We need the deck of a pull-out rack shelf, 20,000 a year, to carry 22.7 kg of spread load in dry rooms and let air rise through at least 15% of its area. It hangs between two slide rails whose flat faces are 413 mm apart; each rail takes four M4 screws, driven from the deck's side, at 200 and 120 mm ahead of the deck's middle and 60 and 160 mm behind it, all 16 mm below the top surface. The deck must be at least 550 mm deep, weigh no more than 3.5 kg and give the hand something to pull at the front, and our works has 200 tonne presses and no welding.

The deck spans 413 mm between the rails, so 223 N spread over it gives 11.5 N·m at mid-span. In 1.5 mm DC01 steel, the section through the vents sees 80 MPa, against a yield of at least 140. The tray weighs about 3.2 kg; 2 mm sheet would break the mass limit.

Six columns of 32 round-ended vents, 40 × 7 mm, open 20% of the area. Piercing them all at once would take about 7.6 MN, so a turret punch makes them with one tool. The press brake then folds walls 32 mm high; the side walls carry the 4.8 mm screw holes at half height. The end walls overlap the side walls, leaving a 0.2 mm seam that needs no weld. Each end wall turns in to 10 mm at the bottom, which gives fingers a hold. They pull on the lip's cut edge, which could cut them if left square, so both corners of that edge are rounded to 0.5 mm in the flat blank, before folding and coating. Black powder coat covers the steel.

The part in FreeCAD (millimetres):

```python
"""Tray."""

import FreeCAD as App
import Part
from FreeCAD import Vector

TRAY_W, TRAY_L, TRAY_H = 413, 610, 32  # as wide as the space between the rails' flat faces
TRAY_T, TRAY_R, SEAM = 1.5, 1.5, 0.2
TRAY_LIP = 10  # the end walls are turned in, for the fingers and for cables
LIP_EDGE_R = 0.5  # on both corners of each lip's cut edge, so that it doesn't cut the fingers
VENT_L, VENT_W = 40, 7
VENT_PITCH, VENT_COUNT = (64, 17.6), (6, 32)
TRAY_SCREWS, TRAY_HOLE = (-200, -120, 60, 160), 4.8  # from the tray's middle

bend = TRAY_R + TRAY_T
X, Z = Vector(1, 0, 0), Vector(0, 0, 1)


def rounded_box(across, along, top, radius):
    """A box along Y, with both of its upper long edges rounded."""
    box = Part.makeBox(across, along, 2 * bend, Vector(-across / 2, -along / 2, top - 2 * bend))
    edges = [
        e
        for e in box.Edges
        if abs(e.CenterOfMass.x) > across / 2 - 0.01 and e.CenterOfMass.z > top - 0.01
    ]
    return box.makeFillet(radius, edges)


def channel(across, along):
    """A sheet along Y, its top at z = 0, with both sides bent down."""
    outer = rounded_box(across, along, 0, bend)
    inner = rounded_box(across - 2 * TRAY_T, along, -TRAY_T, TRAY_R)
    return outer.cut(inner)


tray = channel(TRAY_W, TRAY_L - 2 * bend).fuse(
    channel(TRAY_L, TRAY_W - 2 * bend).rotated(Vector(), Z, 90)
)

# the end walls overlap the side walls
end_walls = [
    Part.makeBox(TRAY_W, TRAY_T, TRAY_H - 2 * bend, Vector(-TRAY_W / 2, y, bend - TRAY_H))
    for y in (-TRAY_L / 2, TRAY_L / 2 - TRAY_T)
]
side_walls = [
    Part.makeBox(
        TRAY_T,
        TRAY_L - 2 * (TRAY_T + SEAM),
        TRAY_H - bend,
        Vector(x, TRAY_T + SEAM - TRAY_L / 2, -TRAY_H),
    )
    for x in (-TRAY_W / 2, TRAY_W / 2 - TRAY_T)
]

# the lips are the two sides of an upturned channel
lip_y = TRAY_L / 2 - TRAY_LIP
lips = (
    channel(TRAY_L, TRAY_W - 2 * (TRAY_T + SEAM))
    .rotated(Vector(), Z, 90)
    .rotated(Vector(), X, 180)
    .translated(Vector(0, 0, -TRAY_H))
    .cut(Part.makeBox(TRAY_W, 2 * lip_y, 3 * TRAY_H, Vector(-TRAY_W / 2, -lip_y, -1.5 * TRAY_H)))
)
cut_edges = [
    e
    for e in lips.Edges
    if abs(e.CenterOfMass.x) < 0.01 and abs(abs(e.CenterOfMass.y) - lip_y) < 0.01
]
lips = lips.makeFillet(LIP_EDGE_R, cut_edges)
tray = tray.multiFuse(end_walls + side_walls + [lips]).removeSplitter()

s, r = (VENT_L - VENT_W) / 2, VENT_W / 2
outline = [
    Part.LineSegment(Vector(-s, -r, 0), Vector(s, -r, 0)),
    Part.Arc(Vector(s, -r, 0), Vector(s + r, 0, 0), Vector(s, r, 0)),
    Part.LineSegment(Vector(s, r, 0), Vector(-s, r, 0)),
    Part.Arc(Vector(-s, r, 0), Vector(-s - r, 0, 0), Vector(-s, -r, 0)),
]
vent = Part.Face(Part.Wire([c.toShape() for c in outline])).extrude(Vector(0, 0, -TRAY_T))
vents = [
    vent.translated(
        Vector(
            (i - (VENT_COUNT[0] - 1) / 2) * VENT_PITCH[0],
            (j - (VENT_COUNT[1] - 1) / 2) * VENT_PITCH[1],
            0,
        )
    )
    for i in range(VENT_COUNT[0])
    for j in range(VENT_COUNT[1])
]
screw_holes = [
    Part.makeCylinder(TRAY_HOLE / 2, TRAY_W, Vector(-TRAY_W / 2, y, -TRAY_H / 2), X)
    for y in TRAY_SCREWS
]

result = tray.cut(vents + screw_holes)
Part.show(result)
```
